Crews want to look into their sorting cell from behind while it runs. This window closes the rear of the chamber and is also its guard.
- Opening in the steel frame: 675 mm wide, 760 mm high.
- Eight tabs with M5 threads stand round the edge, their faces 5 mm behind the frame's outer face. From the opening's centre they are at x = ±322.5 with y = -365, 0 and 365, and at x = 0 with y = ±365.
- The welded frame may put a thread 0.2 mm out of place.
- Someone may push with 100 N in the middle. Nothing moves within 150 mm of the window.
- It must not shatter when knocked in transport.
- 5 to 40 °C, fitted at about 20 °C.
- Five a year.

Clear, and not to shatter: that points to polycarbonate. A 5 mm sheet fills the depth in front of the tabs and ends flush with the frame.

The outline is 665 x 750 mm with 3 mm corners, which leaves an even 5 mm gap. A router cuts outline and holes in one go.

The holes are 6.6 mm on M5 screws, 0.8 mm of play all round. A corner hole lies 487 mm from the middle, and the sheet grows by 53e-6 per °C more than the steel frame: 487 x 53e-6 x 20 = 0.52 mm at 40 °C. That leaves 0.28 mm for the frame's error.

A 100 N push bows the sheet by roughly 20 mm. It looks soft, but stays far from anything that moves.

CAD program (build123d, mm):

```python
"""Rear pane."""

from collections import namedtuple
from build123d import *

UP, DOWN, LEFT, RIGHT, FRONT, REAR = (0, 0, 1), (0, 0, -1), (-1, 0, 0), (1, 0, 0), (0, -1, 0), (0, 1, 0)
CUT = Mode.SUBTRACT
CLEAR = {4: 4.5, 5: 5.5, 6: 6.6, 8: 9}  # ISO 273 clearance holes
LENGTH, DEPTH, HEIGHT = 1370, 910, 1900
TUBE = 40
UNDERSIDE, APRON_Z, WAIST, SILL = 150, 545, 805, 1100
FLOOR, LINTEL = UNDERSIDE + TUBE, HEIGHT - TUBE
BAY_X, DOOR_X, REAR_X, WALL_X = 618, 867, 715, 1015  # left faces of the dividers and the partition
BEARER_TOP = 600
TAB = 30
SHEET, THIN, PANE, GAP = 2, 1.5, 5, 5
RIM_BREAK = 0.3  # x 45 degrees, on the cut edges of sheets that a hand meets
WALL_FLANGE = 25
SKIRT_TABS = (-380, 0, 380)
DECK_T = 10
DECK = BEARER_TOP + DECK_T


def at(x, y, z, up=UP, along=None):
    """A place whose z axis points to up; on an upright face its y axis is plumb."""
    return Plane((x, y, z), along or (RIGHT if up in (UP, DOWN) else Vector(UP).cross(Vector(up))), up).location


def drill(places, d, depth=None):
    with Locations(*places):
        Hole(d / 2, depth)


def outline(points, r=0):
    with BuildSketch() as sketch:
        with BuildLine():
            FilletPolyline(*points, radius=r, close=True) if r else Polyline(*points, close=True)
        make_face()
    return sketch.sketch


def oblong(x, y, r=0):
    (x0, x1), (y0, y1) = [s if isinstance(s, tuple) else (-s / 2, s / 2) for s in (x, y)]
    return outline([(x0, y0), (x1, y0), (x1, y1), (x0, y1)], r)


def pad(sketch, z, plane=Plane.XY, mode=Mode.ADD):
    """Extrudes a sketch between two heights over a plane, or to one centred width."""
    z0, z1 = z if isinstance(z, tuple) else (-z / 2, z / 2)
    extrude(plane.offset(z0) * sketch, z1 - z0, dir=plane.z_dir, mode=mode)


def break_rim(piece, t, where=lambda edge: True):
    """Takes the sharp edges off the cut outline of a sheet; the break runs on round its bends and corners."""
    flats = piece.faces().filter_by(GeomType.PLANE)
    rim = flats.filter_by(lambda face: face.area < t * face.outer_wire().length / 2)
    skin = [edge for face in flats - rim for edge in face.outer_wire().edges()]
    chamfer([edge for edge in rim.edges() if edge in skin and where(edge)], RIM_BREAK)


LOW_TOP, FAR_X, FAR_Y = WAIST - TUBE, LENGTH - TUBE, DEPTH - TUBE
Opening = namedtuple("Opening", "place width height thick tabs")


def opening(a, b, out, across=2, high=2, thick=SHEET, sill=True):
    """A field of the frame between two corners, with tabs evenly spaced round its edge."""
    a, b = Vector(a), Vector(b)
    width, height = b.X - a.X + b.Y - a.Y, b.Z - a.Z
    tabs = [((i / (across - 1) - 0.5) * (width - TAB), (j / (high - 1) - 0.5) * (height - TAB))
            for i in range(across) for j in range(high) if i in (0, across - 1) or j == high - 1 or (j == 0 and sill)]
    return Opening(at(*(a + b) / 2, out), width, height, thick, tabs)


SKIRT = opening((WALL_X, 0, DECK + SHEET - GAP), (WALL_X, DEPTH, LOW_TOP), LEFT)
OPENINGS = {
    "Left pane": opening((0, TUBE, WAIST), (0, FAR_Y, LINTEL), LEFT, 3, 4, PANE),
    "Left panel": opening((0, TUBE, FLOOR), (0, FAR_Y, LOW_TOP), LEFT, 3, 3),
    "Apron": opening((TUBE, 0, APRON_Z), (BAY_X, 0, LOW_TOP), FRONT, 3, 2, sill=False),
    "Cabinet front": opening((BAY_X + TUBE, 0, FLOOR), (FAR_X, 0, LOW_TOP), FRONT, 3, 3),
    "Upper front": opening((DOOR_X + TUBE, 0, WAIST), (FAR_X, 0, LINTEL), FRONT, 2, 4),
    "Rear pane": opening((TUBE, DEPTH, SILL), (REAR_X, DEPTH, LINTEL), REAR, 3, 3, PANE),
    "Rear strip": opening((TUBE, DEPTH, WAIST), (REAR_X, DEPTH, SILL - TUBE), REAR),
    "Upper back": opening((REAR_X + TUBE, DEPTH, WAIST), (FAR_X, DEPTH, LINTEL), REAR, 2, 3),
    "Bay back": opening((TUBE, DEPTH, FLOOR), (BAY_X, DEPTH, LOW_TOP), REAR, thick=THIN),
    "Cabinet back": opening((BAY_X + TUBE, DEPTH, FLOOR), (FAR_X, DEPTH, LOW_TOP), REAR),
    "Operator panel": opening((LENGTH, TUBE, WAIST), (LENGTH, FAR_Y, LINTEL), RIGHT, 3, 3),
    "Outlet panel": opening((LENGTH, TUBE, FLOOR), (LENGTH, FAR_Y, LOW_TOP), RIGHT, 3, 2),
    "Bay partition": opening((BAY_X + 4, TUBE, FLOOR), (BAY_X + 4, FAR_Y, BEARER_TOP - TUBE), LEFT, thick=THIN),
    "Partition": opening((WALL_X, TUBE, WAIST), (WALL_X, FAR_Y, LINTEL), LEFT),
    "Wall skirt": SKIRT._replace(tabs=[(y, (SKIRT.height - TAB) / 2) for y in SKIRT_TABS]),
}


def spot(name, where, points=((0, 0),)):
    """Points on a panel, about a spot given by its distance along the frame and its height."""
    plane = Plane(OPENINGS[name].place)
    middle = plane.to_local_coords(Vector(where[0], where[0], where[1]))
    return [(middle.X + x, middle.Y + y) for x, y in points]


def pierce(name, windows, holes):
    """Cuts a panel's openings; windows are (spot, width, height), holes (spot, pattern, diameter)."""
    field = OPENINGS[name]
    for where, width, height in windows:
        pad(Pos(*spot(name, where)[0]) * oblong(width, height, 4), (-WALL_FLANGE, 0), mode=CUT)
    drill(field.tabs, CLEAR[6])  # oversize on M5, for the tolerance of the welded frame
    for where, pattern, d in holes:
        drill(spot(name, where, pattern), d)


name = "Rear pane"
windows = ()
holes = ()

field = OPENINGS[name]
with BuildPart() as piece:
    with BuildSketch():
        RectangleRounded(field.width - 2 * GAP, field.height - 2 * GAP, 3)
    extrude(amount=-field.thick)
    if field.thick != PANE:
        break_rim(piece, field.thick)
    pierce(name, windows, holes)

result = piece.part
```
